This is the fixed foot of a palletizing robot. It carries the swivel reducer and lets the cables in from behind. Datum: swivel axis, underside z = 0, x forward, mm.

- Reducer: seat at z 183, spigot Ø329.9; nine M16 threads on Ø250, three groups 120° apart, the first centred on x, 27° between screws. A tube flange Ø140 hangs below it to z 175.
- Grease must reach the reducer at radius 150, 60° from x, from outside.
- Floor plate: M20 threads at (±320, ±270) and (±270, ±320); Ø20 pins at (±220, −300).
- Cable box on a face at x −352: four M8 screws at y ±90, z 41 and 121; opening 108 wide, 84 high, centred at z 81. An M6 earth screw goes through the box's flange at y −92, z 70.
- Hoisting brackets: M20 screws at (±250, ±270) and (±285, ±230); 1.8 t.
- Turning parts begin at z 193.
- Zero gauge of the swivel: Ø6 pin, from outside at 90° from x, z 167.
- Loads: 19 kN m tilt, 7.8 kN m about the axis.
- 400 a year.

The base must turn a round reducer seat into a wide bolt pattern, with a cable way through both. One ductile iron sand casting does that, with a core for drum and duct.

The foot plate is 42 mm thick. The screws stand 419 mm from the axis, so 19 kN m of tilt puts 2 × 19 / (8 × 0.419) = 11 kN on the worst one. A Ø490 drum with walls of 22 to 24 mm rises to a deck at z 187. The reducer sits in a 4 mm recess there and is screwed from below; 35 mm of deck remain under the screw heads. Six ribs tie deck to wall. The deck's hole, about Ø180, clears the tube flange.

The duct's side walls are about 46 mm thick because the box's M8 threads go into them. Grease enters through a drilling in the drum's rim and turns up into the reducer. An 8 mm relief across the underside leaves the plate bearing on its two ends.

The part in FreeCAD (millimetres):

```python
"""Base."""

import math
import FreeCAD as App
import Part
from FreeCAD import Vector


def polar(length, angle, about=(0, 0)):
    return about[0] + length * math.cos(math.radians(angle)), about[1] + length * math.sin(math.radians(angle))


def ring(d, count, start=0):
    return [polar(d / 2, start + 360 * k / count) for k in range(count)]


def grid(a, b, about=(0, 0)):
    return [(about[0] + i * a / 2, about[1] + k * b / 2) for i, k in ((1, 1), (-1, 1), (-1, -1), (1, -1))]


DRAFT = 1.2
LEAD_IN = 0.8
PITCH = {3: 0.5, 4: 0.7, 5: 0.8, 6: 1, 8: 1.25, 10: 1.5, 12: 1.75, 16: 2, 20: 2.5, 24: 3}
CLEARANCE = {3: 3.4, 4: 4.5, 5: 5.5, 6: 6.6, 8: 9, 10: 11, 12: 13.5, 16: 17.5, 20: 22}
COUNTERBORE = {5: 9.5, 6: 11, 8: 15, 10: 18, 12: 20, 16: 26}
ZERO_PIN = 6  # a reamed hole on each side of every axis takes the gauge that sets its zero
BASE_PLATE = 42
BASE_DRUM = 490
BASE_TOP = 187
PILOT = 4  # depth of a reducer carrier's recess
BASE_BOLTS = grid(640, 540) + grid(540, 640)
BASE_DOWELS = [(-220, -300), (220, -300)]
BASE_EYE = (-235, -200)  # for the bare base, never the robot
HOIST_THREADS = grid(500, 540) + grid(570, 460)
BASE_REAR = -352
DUCT_Z = 81
BOX_SCREWS = grid(180, 80, (0, DUCT_Z))
BASE_EARTH = (-92, 70)
SWIVEL_CARRIER_SCREWS = [spot for start in (-27, 0, 27) for spot in ring(250, 3, start)]
SWIVEL_FEED = (150, 60, 164)  # radius and angle of the grease's way up through the carrier, and height of its inlet in the base


def point(axis, level, u=0, v=0):
    return Vector(*{"X": (level, u, v), "Y": (u, level, v), "Z": (u, v, level)}[axis])


def on(face, level, spots=((0, 0),)):
    """Places on a face, each a point and the direction out of the metal."""
    axis, out = face[1], point(face[1], int(face[0] + "1"))
    return [(point(axis, level, u, v), out) for u, v in spots]


def sunk(places, depth):
    return [(at - out * depth, out) for at, out in places]


def on_drum(r, angle, z):
    """A place on the rim of an upright drum."""
    return Vector(*polar(r, angle), z), Vector(*polar(1, angle), 0)


def bores(kind, places, d, depth, pitch=None):
    """kind: drill, tap through, ream through; tap, ream and passage (blind); sink (flat floor); seat (bored to size, with a lead-in)."""
    return [(kind, at, out * -1, d, depth, pitch or PITCH.get(d)) for at, out in places]


def screw_holes(places, size, depth, sink=0):
    return (bores("sink", places, COUNTERBORE[size], sink) if sink else []) + bores("drill", sunk(places, sink), CLEARANCE[size], depth - sink)


def pilot(kind, d, depth, pitch):
    """Diameter and depth of the drill that goes before a tap or reamer."""
    if kind == "tap":
        d -= pitch
        return (round(d + 0.01, 1) if d < 13 else round(2 * d) / 2), depth + 3 * pitch
    return (round(d - 0.2, 1) if d < 13 else round(d) - 0.5), depth


def machine(piece, holes):
    """Cuts the holes out of the piece."""
    tools = []
    for kind, at, way, d, depth, pitch in holes:
        r = d / 2
        shape = [(0, 0), (r, 0), (r, depth), (0, depth)]
        if kind in ("tap", "ream"):
            drill, drilled = pilot(kind, d, depth, pitch)
            shape[3:] = [(drill / 2, depth), (drill / 2, drilled), (0, drilled + 0.3 * drill)]
        if kind == "passage":
            shape[3] = (0, depth + 0.3 * d)
        if kind == "seat":
            shape[1:2] = [(r + LEAD_IN, 0), (r, LEAD_IN)]
        half = Part.Face(Part.makePolygon([Vector(x, 0, z) for x, z in shape + shape[:1]]))
        tool = half.revolve(Vector(0, 0, 0), Vector(0, 0, 1), 360)
        tool.Placement = App.Placement(at, App.Rotation(Vector(0, 0, 1), way))
        tools.append(tool)
    return piece.cut(tools).removeSplitter()


def outline(axis, level, corners, inset=0):
    """A wire round corners (u, v, radius), drawn in by inset."""
    pairs = lambda row: zip(row, [*row[1:], row[0]])
    if sum(a[0] * b[1] - a[1] * b[0] for a, b in pairs(corners)) < -1e-6:
        corners = corners[::-1]
    normals = [math.degrees(math.atan2(b[1] - a[1], b[0] - a[0])) - 90 for a, b in pairs(corners)]
    arcs = []
    for k, (u, v, r) in enumerate(corners):
        start, turn = normals[k - 1], (normals[k] - normals[k - 1]) % 360
        turn, r = (turn, r) if turn < 180 else (turn - 360, -r)
        centre = polar(-(r or inset) / math.cos(math.radians(turn / 2)), start + turn / 2, (u, v))
        arcs.append([polar(r - inset if r else 0, start + part * turn, centre) for part in (0, 0.5, 1)])
    edges = []
    for arc, after in pairs(arcs):
        if arc[0] != arc[2]:
            edges.append(Part.Arc(*[point(axis, level, *p) for p in arc]).toShape())
        edges.append(Part.LineSegment(point(axis, level, *arc[2]), point(axis, level, *after[0])).toShape())
    return Part.Wire(edges)


def slab(axis, corners, start, end):
    """An outline from start to end along the axis."""
    return Part.Face(outline(axis, start, corners)).extrude(point(axis, end - start))


def span(u0, u1, v0, v1, r=0):
    return [(u0, v0, r), (u1, v0, r), (u1, v1, r), (u0, v1, r)]


def spun(corners):
    """(radius, z, rounding) corners, revolved about z."""
    return Part.Face(outline("Y", 0, corners)).revolve(Vector(0, 0, 0), Vector(0, 0, 1), 360)


SWIVEL_INLET = on_drum(BASE_DRUM / 2 - 1, *SWIVEL_FEED[1:])
BASE_HOLES = [
    *bores("tap", [SWIVEL_INLET], 10, 10, 1), *bores("passage", [SWIVEL_INLET], 8, 95),
    *bores("passage", on("+Z", BASE_TOP - PILOT, [polar(*SWIVEL_FEED[:2])]), 6, 19), *bores("ream", [on_drum(BASE_DRUM / 2, 90, 167)], ZERO_PIN, 14),
    *bores("seat", on("+Z", BASE_TOP), 330, PILOT),
    *screw_holes(on("-Z", 145, SWIVEL_CARRIER_SCREWS), 16, 38, sink=3),
    *bores("sink", on("+Z", BASE_PLATE, BASE_BOLTS), 40, 1), *screw_holes(on("+Z", BASE_PLATE, BASE_BOLTS), 20, BASE_PLATE),
    *bores("ream through", on("+Z", BASE_PLATE, BASE_DOWELS), 20.02, BASE_PLATE),
    *bores("ream through", on("+Z", BASE_PLATE, [(320, 320)]), 12, BASE_PLATE),
    *bores("tap through", on("+Z", BASE_PLATE, HOIST_THREADS), 20, BASE_PLATE),
    *bores("tap through", on("+Z", BASE_PLATE, [BASE_EYE]), 20, BASE_PLATE),
    *bores("tap", on("-X", BASE_REAR, BOX_SCREWS), 8, 18), *bores("tap", on("-X", BASE_REAR, [BASE_EARTH]), 6, 12),
]


def base_casting():
    half = [(360, 55, 8), (320, 100, 20), (320, 200, 30), (352, 250, 20), (352, 352, 35), (255, 352, 25), (140, 292, 30), (0, 352, 300), (-140, 292, 30),
            (-230, 352, 25), (BASE_REAR + 3, 352, 35)]
    r = BASE_DRUM / 2
    corners = half + [(x, -y, k) for x, y, k in half[::-1]]
    inset = BASE_PLATE * math.tan(math.radians(DRAFT))
    plate = Part.makeLoft([outline("Z", 0, corners), outline("Z", BASE_PLATE, corners, inset)], True, True)
    plate = plate.makeFillet(4, [e for e in plate.Edges if abs(e.CenterOfMass.z - BASE_PLATE) < 1e-3])
    drum = spun([(0, 10, 0), (r + 20, 10, 0), (r + 20, BASE_PLATE, 0), (r + 1, BASE_PLATE, 12), (r - 2, BASE_TOP, 4), (0, BASE_TOP, 0)])
    base = plate.fuse(drum).removeSplitter()
    base = base.fuse(slab("X", [(-120, 10, 0), (120, 10, 0), (117, 155, 10), (-117, 155, 10)], BASE_REAR, -150)).removeSplitter()  # cable duct
    base = base.cut(spun([(0, 0, 0), (225, 0, 0), (220, 145, 20), (92, 145, 0), (90, BASE_TOP, 0), (0, BASE_TOP, 0)]))
    rib = Part.makeLoft([outline("Z", 50, span(216, 232, -6, 6)), outline("Z", 150, span(148, 232, -9, 9))], True, True)
    ribs = [rib.rotated(Vector(0, 0, 0), Vector(0, 0, 1), angle) for angle in (22, 68, 112, -22, -68, -112)]
    base = base.multiFuse(ribs).removeSplitter()
    base = base.cut(slab("X", [(-74, 0, 0), (74, 0, 0), (70, 132, 15), (-70, 132, 15)], BASE_REAR, -190))
    return base.cut(slab("Y", [(-88, 0, 0), (88, 0, 0), (80, 8, 0), (-80, 8, 0)], -360, 360))  # relief between the feet


result = machine(base_casting(), BASE_HOLES)
Part.show(result)
```
